- Input hub of a hollow strain wave gear: joins a belt pulley to the wave generator and runs in one bearing.
- Datum: the wave generator's upper face, height 0. It has a Ø28 bore and four M3 threads on Ø39.
- Bearing: 45 x 58 x 10, inner ring from 2 to 12, abutment Ø49.
- The pulley sits on that ring at 12. Its recess, Ø45 and 2.2 deep, faces down; four screws pass it on Ø39.
- A Ø24 tube rises through the centre at another speed. Grease must not climb past it: a lip seal 24 x 32 x 4 goes in from above, its lower face at 9.7.
- 5000 rpm, about 1.6 N m peak.
- 300 needed yearly.

Bearing, wave generator and seal all have to run on one centre at 5000 rpm, so one turned piece carries all three seats. It is C45 from bar, made in two chuckings, with journal and seal seat in the same one; the journal is then ground.

From below: a Ø28 pilot, 2 long, centres the wave generator. A Ø49 collar, 2 thick, supports the bearing's inner ring. The Ø45 journal goes on 2 mm past the ring and centres the pulley too. There it ends 0.2 short of the recess's floor, so the four long screws squeeze the bearing ring and not the hub.

The bore is Ø25, half a millimetre clear of the tube all round. Above it the Ø32 seal seat is 4.3 deep, and the seal lies 0.3 below the top. The screw holes pass between seal seat and journal. Only 1.3 mm of steel is left outside them, and 0.8 at the journal's top chamfer, the thinnest place in the part.

The part in FreeCAD (millimetres):

```python
"""Roll hub, with the wave generator's upper face at z = 35. It runs in one bearing, centres the wave generator and holds the lip seal that runs on the centre tube"""

import math
import FreeCAD as App
import Part
from FreeCAD import Vector


def sin(angle):
    return math.sin(math.radians(angle))


def cos(angle):
    return math.cos(math.radians(angle))


def polar(radius, angle):
    return radius * cos(angle), radius * sin(angle)


def bolt_circle(diameter, count):
    return [polar(diameter / 2, 360 * k / count) for k in range(count)]


CLEARANCE = {3: 3.4, 4: 4.5, 5: 5.5, 6: 6.6, 8: 9}
LEAD_IN = 0.5
PLAY = 0.04
GEAR_25 = dict(long=17, cam_bore=28)
R_BOSS_Z = 18
INPUT_BEARING = dict(bore=45, od=58, w=10)
INPUT_SHOULDER = (49, 54, 2)
R_SEAL = dict(od=32, w=4, sunk=0.3)
HUB_BORE = 25
HUB_PILOT = 2
HUB_BOLTS = bolt_circle(39, 4)


def turned(profile):
    """A solid of revolution from its half section, as (radius, z)."""
    points = [Vector(r, 0, z) for r, z in profile]
    face = Part.Face(Part.makePolygon(points + points[:1]))
    return face.revolve(Vector(0, 0, 0), Vector(0, 0, 1), 360)


def hole(x, y, z, d, depth):
    return Part.makeCylinder(d / 2, depth, Vector(x, y, z - depth))


R_GEAR_TOP = R_BOSS_Z + GEAR_25["long"]
INPUT_Z = R_GEAR_TOP + INPUT_SHOULDER[2]
INPUT_TOP = INPUT_Z + INPUT_BEARING["w"]
R_HUB_TOP = INPUT_TOP + HUB_PILOT
R_SEAL_Z = R_HUB_TOP - R_SEAL["sunk"] - R_SEAL["w"]
CAM_PILOT = GEAR_25["cam_bore"] - PLAY / 2
HUB_PROFILE = [(R_SEAL["od"] / 2 + LEAD_IN, R_HUB_TOP), (INPUT_BEARING["bore"] / 2 - LEAD_IN, R_HUB_TOP), (INPUT_BEARING["bore"] / 2, R_HUB_TOP - LEAD_IN), (INPUT_BEARING["bore"] / 2, INPUT_Z),
               (INPUT_SHOULDER[0] / 2, INPUT_Z), (INPUT_SHOULDER[0] / 2, R_GEAR_TOP), (CAM_PILOT / 2, R_GEAR_TOP), (CAM_PILOT / 2, R_GEAR_TOP - HUB_PILOT), (HUB_BORE / 2, R_GEAR_TOP - HUB_PILOT),
               (HUB_BORE / 2, R_SEAL_Z), (R_SEAL["od"] / 2, R_SEAL_Z), (R_SEAL["od"] / 2, R_HUB_TOP - LEAD_IN)]

hub = turned(HUB_PROFILE)
for x, y in HUB_BOLTS:
    hub = hub.cut(hole(x, y, R_HUB_TOP, CLEARANCE[3], INPUT_TOP))

result = hub
Part.show(result)
```
